- Holds one end of a gate closer's torsion spring to a timber post, so that this end can't turn.
- Datum: the centre of the spring's end tang, on the spring's axis. The axis runs 11.5 mm above the timber and parallel to it; forward is into the coil.
- Spring: 2.8 mm wire, left-handed, 6.7 mm pitch, free bore 12.2 ±0.15 mm, shrinking to 11.7 mm in use. The tang lies square to the axis, 1.9 mm beside it, and runs from 2.3 mm below the axis to 3.3 mm above.
- The tang alone can't carry the full torque.
- The coil bows in use, so its first turns need guiding.
- Torque: 3 N m at most, up to 2.2 N m steady, always winding the coil tighter.
- Fastener: one 4 × 25 mm countersunk wood screw with an 8 mm head.
- The hinge line crosses the axis 65 mm forward, at 20 degrees. The post is flat for 50 mm beside that line.
- Outdoors, bright finish; 100,000 a year.

The spring needs a grip, a groove and a guide, all standing off a small foot. Die-cast zinc gives them in one piece, plated with copper, nickel and chrome.

The spigot starts with a 12.5 mm seat, 0.15 to 0.45 mm tight in the free coil before plating. Winding tightens the grip and spares the tang. Beyond it the spigot drops to 11.4 mm, clear of the 11.7 mm wound bore, and guides about two more turns.

The tang's groove is 3.1 mm wide at its floor. It opens downward and to the spigot's end, so a straight pull forms it without a slide. The wall leans 16 degrees for the same reason, and above the axis its back leans the other way, so the parting climbs to the axis there.

The foot is 5.5 mm thick, 22 mm long and 25 mm across at the wall. Its 5 mm hole has a 90 degree countersink. One screw alone would let the foot swivel, so two 1 mm spurs bite the timber. A 2 mm hollow from below thins the metal at the wall's root.

The model, in FreeCAD:

```python
"""Fixed bracket.

The origin is at the foot's nose, on the timber face and midway across; +x is forward and +z away from the timber.
The brief's datum, the tang's centre on the spring's axis, lies at (COIL_X, 0, AXIS_H) = (27.1, 0, 11.5).
"""

import FreeCAD as App
import Part
from FreeCAD import Vector
from math import atan2, cos, degrees, radians, sin, tan

AXIS_H = 11.5  # the spring's axis above the timber
FOOT_T, FOOT_W = 5.5, 25
DRAFT, WALL_DRAFT, EDGE_R = 3, 1, 0.5
SPUR_D, SPUR_H, SPUR_TAPER = 3, 1, 15  # two under the foot bite the timber and keep it from swivelling on its screw
HOLLOW_R, HOLLOW_TAPER = 2, 10  # the hollow under the foot, which leaves the metal round the screw solid
SCREW_HOLE_D, SINK_D = 5, 8.8
WIRE_D, COIL_R, PITCH = 2.8, 7.5, 6.7
COIL_X = 27.1
HOOK_R, HOOK_ANGLE, TANG_L = 1.5 * WIRE_D, 135, 2 * WIRE_D  # each end is hooked inward
SHANK_D, SHANK_END_R = 11.4, 1.2
SEAT_GRIP, SEAT_LEAD = 0.3, 2  # the seat is this much over the bore of the free coil, which is held to 0.15 either way
GROOVE_PLAY, GROOVE_DRAFT = 0.15, 2  # groove for the tang
NOSE_R, FIXED_FLARE, FIXED_TAPER = 6.5, 20, 18
FIXED_L, FIXED_H, FIXED_WALL_TAPER, FIXED_TOP_R = 22, 19.5, 27, 5.3
FIXED_KNEE_H, FIXED_KNEE_R = 7.5, 10  # where the flanks turn inward
FIXED_WALL_X, FIXED_LEAN, FIXED_ROOT_R = 18.5, 16, 1
FIXED_HOLE_X, SPIGOT_END_X, SPIGOT_ROOT_R = 9.2, 47, 0.8
FIXED_SPUR = (20.4, 10.3)
FIXED_HOLLOW = (14, 13, 20, 16, 2)  # start, its width, end, its width, depth
PLUG_SHANK_L = 23.5

X, Y, Z = Vector(1, 0, 0), Vector(0, 1, 0), Vector(0, 0, 1)


def slope(angle):
    return tan(radians(angle))


SPIGOT_ROOT_X = FIXED_L + AXIS_H * slope(FIXED_LEAN)
SEAT_D = 2 * COIL_R - WIRE_D + SEAT_GRIP
HOOK_LEAD = HOOK_ANGLE - 90
GROOVE_HALF = WIRE_D / 2 + GROOVE_PLAY
TANG_Y = HOOK_R - (COIL_R - HOOK_R) * sin(radians(HOOK_LEAD))
TANG_Z = (COIL_R - HOOK_R) * cos(radians(HOOK_LEAD))


def polygon(*points):
    return Part.Face(Part.makePolygon([*points, points[0]]))


def across(half_w, *points):
    """A prism that runs across the part, from its (x, z) outline."""
    return polygon(*[Vector(x, -half_w, z) for x, z in points]).extrude(Vector(0, 2 * half_w, 0))


def edges_at(shape, *centres):
    return [edge for edge in shape.Edges if any(edge.CenterOfMass.isEqual(centre, 0.01) for centre in centres)]


def tapered(corners, r, height, taper):
    """A tapered block on z = 0 with round corners, each given as x, y, start angle and end angle, counterclockwise."""
    top_r = r - height * slope(taper)

    def section(z, radius):
        points = []
        for x, y, start, end in corners:
            centre = Vector(x, y, z)
            first, last = [
                centre + Vector(radius * cos(radians(angle)), radius * sin(radians(angle)), 0) for angle in (start, end)
            ]
            points += [first, centre, last]
        return points

    base, top = section(0, r), section(height, top_r)
    faces = [polygon(*base), polygon(*top)]
    faces += [polygon(base[i - 1], base[i], top[i], top[i - 1]) for i in range(len(base))]
    core = Part.makeSolid(Part.makeShell(faces))
    rounds = [
        Part.makeCone(r, top_r, height, Vector(x, y, 0), Z, end - start).rotated(Vector(x, y, 0), Z, start)
        for x, y, start, end in corners
    ]
    return core.multiFuse(rounds).removeSplitter()


def tang_groove():
    """The room for a tang that lies at x = 0: open to +z and to -x. The hook lies over its rounded lip."""
    floor = TANG_Z - TANG_L - 2 * GROOVE_PLAY
    lip_r = HOOK_R - GROOVE_HALF - (TANG_Z - floor) * slope(GROOVE_DRAFT) - GROOVE_PLAY
    lip = TANG_Z + lip_r

    def half(z):
        return GROOVE_HALF + (z - floor) * slope(GROOVE_DRAFT)

    section = [(TANG_Y - half(floor), floor), (TANG_Y + half(floor), floor), (TANG_Y + half(COIL_R), COIL_R),
               (-COIL_R, COIL_R), (-COIL_R, lip), (TANG_Y - half(lip), lip)]
    groove = polygon(*[Vector(WIRE_D, y, z) for y, z in section]).extrude(Vector(-2 * PLUG_SHANK_L, 0, 0))
    middle = [Vector(WIRE_D - PLUG_SHANK_L, y, z) for y, z in section]
    groove = groove.makeFillet(lip_r, edges_at(groove, middle[5]))
    groove = groove.makeFillet(EDGE_R, edges_at(groove, middle[0], middle[1]))

    high = 2 * COIL_R
    room = across(
        high,
        (-2 * PLUG_SHANK_L, -high), (GROOVE_HALF - high * slope(DRAFT), -high),
        (GROOVE_HALF + high * slope(DRAFT), high), (-2 * PLUG_SHANK_L, high),
    )
    groove = groove.common(room)
    end = max(groove.Faces, key=lambda face: face.CenterOfMass.x)
    return groove.makeFillet(EDGE_R - 0.1, [edge for edge in end.Edges if edge.CenterOfMass.z < lip + 0.1])


def stub(d, length, end_r):
    """A round stub from x = 0 toward +x, its end drafted both ways from the parting."""
    end = length - d * slope(DRAFT)
    drafted = across(d, (-1, -d), (end, -d), (length, 0), (end, d), (-1, d))
    # turned so that the cylinder's seam lies on the parting
    rod = Part.makeCylinder(d / 2, length, Vector(), X).rotated(Vector(), X, -90)
    rod = rod.common(drafted)
    return rod.makeFillet(end_r, [edge for edge in rod.Edges if isinstance(edge.Curve, Part.Ellipse)])


def shank(length, seat):
    """What stands in the coil, from x = 0 toward +x: the end turn's seat, its lead, and a guide that the coil clears."""
    lead = Part.makeCone(SEAT_D / 2, SHANK_D / 2, SEAT_LEAD, Vector(seat, 0, 0), X)
    return (
        Part.makeCylinder(SEAT_D / 2, seat, Vector(), X)
        .multiFuse([lead, stub(SHANK_D, length, SHANK_END_R)])
        .removeSplitter()
    )


def spurs(x, y):
    tip_r = SPUR_D / 2 - SPUR_H * slope(SPUR_TAPER)
    return [Part.makeCone(tip_r, SPUR_D / 2, SPUR_H, Vector(x, side, -SPUR_H)) for side in (y, -y)]


def hollow(start, start_w, end, end_w, depth):
    flare = atan2((end_w - start_w) / 2, end - start)
    start_x, end_x = start + HOLLOW_R, end - HOLLOW_R
    start_y = start_w / 2 + HOLLOW_R * tan(flare) - HOLLOW_R / cos(flare)
    end_y = end_w / 2 - HOLLOW_R * tan(flare) - HOLLOW_R / cos(flare)
    turn = 90 + degrees(flare)
    room = tapered(
        [(end_x, end_y, 0, turn), (start_x, start_y, turn, 180),
         (start_x, -start_y, 180, 360 - turn), (end_x, -end_y, 360 - turn, 360)],
        HOLLOW_R, depth, HOLLOW_TAPER,
    )
    return room.makeFillet(EDGE_R, max(room.Faces, key=lambda face: face.CenterOfMass.z).Edges)


def rim(faces):
    """The edges round a run of faces."""
    edges = [edge for face in faces for edge in face.Edges]
    return [edge for edge in edges if sum(edge.isSame(other) for other in edges) == 1]


def flared(x, r, height, taper):
    """A block that widens forward from a round nose about x."""
    flare = radians(FIXED_FLARE)
    far_x, far_y = x + 2 * FIXED_L * cos(flare), 2 * FIXED_L * sin(flare)
    turn = 90 + FIXED_FLARE
    return tapered(
        [(x, 0, turn, 360 - turn), (far_x, -far_y, 360 - turn, 360), (far_x, far_y, 0, turn)], r, height, taper
    )


def fixed_body():
    body = flared(NOSE_R, NOSE_R, FIXED_KNEE_H, FIXED_TAPER)
    # only the wall stands above the knee, so the upper nose can lie further forward, between the same flanks
    forward = 10
    upper_r = NOSE_R - FIXED_KNEE_H * slope(FIXED_TAPER) + forward * sin(radians(FIXED_FLARE))
    upper = flared(NOSE_R + forward, upper_r, FIXED_H - FIXED_KNEE_H, FIXED_WALL_TAPER)
    body = body.fuse(upper.translated(Vector(0, 0, FIXED_KNEE_H)))

    # above the axis the wall's back leans the other way
    high = FIXED_H + 1
    side = across(
        FOOT_W,
        (-1, 0), (FIXED_L, 0), (SPIGOT_ROOT_X, AXIS_H), (SPIGOT_ROOT_X - (high - AXIS_H) * slope(WALL_DRAFT), high),
        (FIXED_WALL_X + (high - FOOT_T) * slope(FIXED_LEAN), high), (FIXED_WALL_X, FOOT_T), (-1, FOOT_T),
    )
    side = side.makeFillet(
        FIXED_ROOT_R, edges_at(side, Vector(FIXED_WALL_X, 0, FOOT_T), Vector(SPIGOT_ROOT_X, 0, AXIS_H))
    )
    body = body.common(side).removeSplitter()

    knee = [
        edge for edge in body.Edges
        if edge.BoundBox.ZMin > FIXED_KNEE_H - 0.1 and edge.BoundBox.ZMax < FIXED_KNEE_H + 0.1
    ]
    body = body.makeFillet(FIXED_KNEE_R, knee)
    top = max(body.Faces, key=lambda face: face.CenterOfMass.z)
    body = body.makeFillet(FIXED_TOP_R, [edge for edge in top.Edges if abs(edge.CenterOfMass.y) > 1])

    front = [
        face for face in body.Faces
        if abs(face.CenterOfMass.y) < 0.1 and face.CenterOfMass.z > FOOT_T - 0.1 and face.CenterOfMass.x < FIXED_L
    ]
    body = body.makeFillet(EDGE_R, rim(front))

    root = FIXED_L + 1
    seat_end = COIL_X + PITCH
    spigot = shank(SPIGOT_END_X - root, seat_end - root).translated(Vector(root, 0, AXIS_H))
    body = body.fuse(spigot).removeSplitter()
    seat = [
        face for face in body.Faces
        if isinstance(face.Surface, Part.Cylinder) and SPIGOT_ROOT_X + 1 < face.CenterOfMass.x < seat_end
    ]
    return body.makeFillet(
        SPIGOT_ROOT_R, [edge for face in seat for edge in face.Edges if edge.CenterOfMass.x < SPIGOT_ROOT_X]
    )


screw_hole = Part.makeCylinder(SCREW_HOLE_D / 2, FOOT_T, Vector(FIXED_HOLE_X, 0, 0))
sink = Part.makeCone(0, SINK_D / 2, SINK_D / 2, Vector(FIXED_HOLE_X, 0, FOOT_T - SINK_D / 2))

bracket = (
    fixed_body()
    .cut(tang_groove().rotated(Vector(), Y, 180).translated(Vector(COIL_X, 0, AXIS_H)))
    .cut(hollow(*FIXED_HOLLOW))
    .cut(screw_hole.fuse(sink))
    .multiFuse(spurs(*FIXED_SPUR))
    .removeSplitter()
)

result = bracket
Part.show(result)
```
